- Sets the height of a track roller below a carriage deck, and passes the clamping force of its pin.
- The pin's journal is 8 mm in diameter.
- Between the deck's flat underside and the roller's inner ring there is 5 mm.
- That ring has an outside diameter of 12. The outer ring and seals round it turn, and must not be touched.
- The deck's hole for the pin is 6.5 mm.
- Bending at the deck reaches 13 N m, and the joint must not open.
- Make 2,400 a year.

The two ends want different diameters: small at the roller, large at the deck. So the spacer is a stepped ring, turned and reamed from 11SMnPb30 bar, then faced to length.

The nose is 11 mm in diameter and 1 mm long. It stays on the 12 mm inner ring and holds the wider part 1 mm clear of the turning ring.

The other 4 mm are 16 mm in diameter. On a face of 16 mm outside and 8 mm inside, 13 N m needs 5.2 kN of central clamping to keep the joint shut; at 11 mm it would need 6.2 kN.

The end faces set the roller's height and squareness, so they are held parallel within 0.02 mm. The bore is H7, with a small chamfer at the nose to start it on the pin.

CAD program (FreeCAD, mm):

```python
"""Roller spacer."""

import FreeCAD as App
import Part
from FreeCAD import Vector

EDGE_BREAK = 0.3
NOSE_D = 11  # shoulders that touch an inner ring only
ROD_Z = -10.5
SEAM_Z = 19
DECK_T = 17.5
ROLLER_BORE = 8
ROLLER_W = 14
SPACER_D, SPACER_NOSE_L, SPACER_L = 16, 1, SEAM_Z - ROD_Z - ROLLER_W / 2 - DECK_T


def rims(part, radius):
    return [e for e in part.Edges if isinstance(e.Curve, Part.Circle) and abs(e.Curve.Radius - radius) < 1e-4]


nose = Part.makeCylinder(NOSE_D / 2, SPACER_NOSE_L)
body = Part.makeCylinder(SPACER_D / 2, SPACER_L - SPACER_NOSE_L, Vector(0, 0, SPACER_NOSE_L))
bore = Part.makeCylinder(ROLLER_BORE / 2, SPACER_L + 2, Vector(0, 0, -1))
spacer = nose.fuse(body).cut(bore).removeSplitter()
bottom_rim = min(rims(spacer, ROLLER_BORE / 2), key=lambda e: e.CenterOfMass.z)
spacer = spacer.makeChamfer(EDGE_BREAK, [bottom_rim])

result = spacer
Part.show(result)
```
